A stage carriage is pulled by a nut that runs along the front edge of its base and reaches below it with its foot. Design the piece that joins the nut to the carriage's upright yoke.

Datum: the middle of the nut's foot, a face that looks down; x is the direction of travel. The foot takes two M4 screws at x 0, y ±5 mm, in threads 8 mm deep. The yoke's rear face stands at y +9 mm, from x -199 to -121 mm. M3 screws come through it at x -194.2 and -126.2 mm, 3 mm below the foot's face, and reach 6 mm past it.

The pull is at most 130 N along x, on the screw's axis, 18 mm above the middle of the foot. Above, the screw's housing ends 2 mm over the foot's face and the base 5 mm over it. The bench is 20 mm below. Rubber feet begin at y +61 mm. Dry laboratory; 60 pieces a year.

Everything to be joined lies at one level, so a flat plate will do. It is laser cut from 6 mm mild steel. That thickness puts the yoke's M3 threads in the middle of the edge, and lets M4 countersunk heads sink flush into the underside.

The plate is 211 mm long. It is 40 mm wide behind the yoke, narrows to a 22 mm strip, and ends in a 24 mm wide arm that comes forward under the nut. Its rear edge lies at y +49 mm, 12 mm ahead of the rubber feet.

The strip's centre runs 38 mm behind the nut's line of pull, so the pull bends it in its own plane: 130 N x 38 mm over a section modulus of 6 x 22² / 6 = 484 mm³ gives 10 MPa. The pull also acts 21 mm above the middle of the plate's thickness, and bends the strip flatwise: 130 N x 21 mm over 22 x 6² / 6 = 132 mm³ gives 21 MPa. With 1 MPa of plain tension that makes 32 MPa at most. That is little for this steel, which yields at about 235 MPa. The inside corners have 6 mm radii. The edge holes are drilled and tapped in a jig after cutting.

CAD program (build123d, mm):

```python
"""X link. Runs under the base from the yoke to the X nut.

The underside is at z 0; the middle of the nut's foot, the brief's datum, is at x 96.2, y -115, z 6.
"""

from build123d import *

UP = (0, 0, 1)
RIGHT = (1, 0, 0)
BACK = (0, 1, 0)
PITCH = {2: 0.4, 2.5: 0.45, 3: 0.5, 4: 0.7, 5: 0.8, 6: 1, 8: 1.25}
CLEAR = {2: 2.4, 2.5: 2.9, 3: 3.4, 4: 4.5, 5: 5.5, 6: 6.6}


def both(half):
    return -half, half


TRAVEL = 152.4
STAGE_X = -62
EAR_FRONT = -106
YOKE_X = (-103, -25)
LINK_Z, LINK_Y = (-38, -32), (-88, -66)
YOKE_FOOT_SCREWS = [(x, sum(LINK_Z) / 2) for x in (-98, -30)]
X_DRIVE_AT = (203, -115, -14)
HOUSING_L = 198
FAR_WALL = 8
NUT_L = 14
NUT_GAP = 2
HALF_NUT_L = 8
NUT_SET = NUT_L + NUT_GAP + HALF_NUT_L
CHANNEL = (FAR_WALL - HOUSING_L, FAR_WALL - HOUSING_L + TRAVEL + NUT_SET)
X_NUT_SCREWS = both(5)
CUT = Mode.SUBTRACT
ACROSS = {"X": Plane.YZ, "Y": Plane.XZ, "Z": Plane.XY}
ALONG = {"X": Vector(RIGHT), "Y": Vector(BACK), "Z": Vector(UP)}
STANDING = (Align.CENTER, Align.CENTER, Align.MIN)


def sketch_plane(axis, at):
    """Square to the axis; sketched in y, z (X), x, z (Y) or x, y (Z)."""
    return Plane(ALONG[axis] * at, ACROSS[axis].x_dir, ACROSS[axis].z_dir)


def profile(axis, span, corners, mode=Mode.ADD):
    """An outline extruded over a span; a third number rounds that corner."""
    with BuildSketch(sketch_plane(axis, min(span))) as outline:
        Polygon(*[c[:2] for c in corners], align=None)
        for u, v, radius in (c for c in corners if len(c) == 3):
            fillet(outline.vertices().sort_by_distance((u, v, 0))[0], radius)
    extrude(outline.sketch, abs(span[1] - span[0]), dir=ALONG[axis], mode=mode)


def aim(point, way, across=None):
    """A place whose z points that way."""
    return Plane(point, x_dir=across, z_dir=way).location


def drilled(points, way, *steps):
    """Holes that enter at the points and run that way, in (diameter, depth) steps."""
    with Locations(*[aim(p, way) for p in points]):
        for d, depth in steps:
            Cylinder(d / 2, depth, align=STANDING, mode=CUT)


def tapped(points, way, d, depth, through=False):
    drilled(points, way, (d, depth), *([] if through else [(d - PITCH[d], depth + 2 * PITCH[d])]))


def countersunk(points, way, d, depth):
    drilled(points, way, (CLEAR[d], depth))
    with Locations(*[aim(p, way) for p in points]):
        Cone(1.12 * d, d / 2, 0.62 * d, align=STANDING, mode=CUT)


def at_z(z, points):
    return [(x, y, z) for x, y in points]


X_NUT_AT = CHANNEL[0] + TRAVEL / 2 + STAGE_X
LINK_NUT_SCREWS = [(X_DRIVE_AT[0] + X_NUT_AT + NUT_L / 2 - STAGE_X, X_DRIVE_AT[1] + y) for y in X_NUT_SCREWS]

nut_x, nut_front, thick = LINK_NUT_SCREWS[0][0], X_DRIVE_AT[1] - 10.5, LINK_Z[1] - LINK_Z[0]
with BuildPart() as link:
    profile("Z", (0, thick), [(YOKE_X[0], EAR_FRONT), (YOKE_X[1], EAR_FRONT), (YOKE_X[1], LINK_Y[0], 6), (nut_x - 12, LINK_Y[0], 6), (nut_x - 12, nut_front, 2),
                              (nut_x + 12, nut_front, 2), (nut_x + 12, LINK_Y[1], 6), (YOKE_X[0], LINK_Y[1], 6)])
    countersunk(at_z(0, LINK_NUT_SCREWS), UP, 4, thick)
    tapped([(x, EAR_FRONT, thick / 2) for x, _ in YOKE_FOOT_SCREWS], BACK, 3, 8)

result = link.part
```
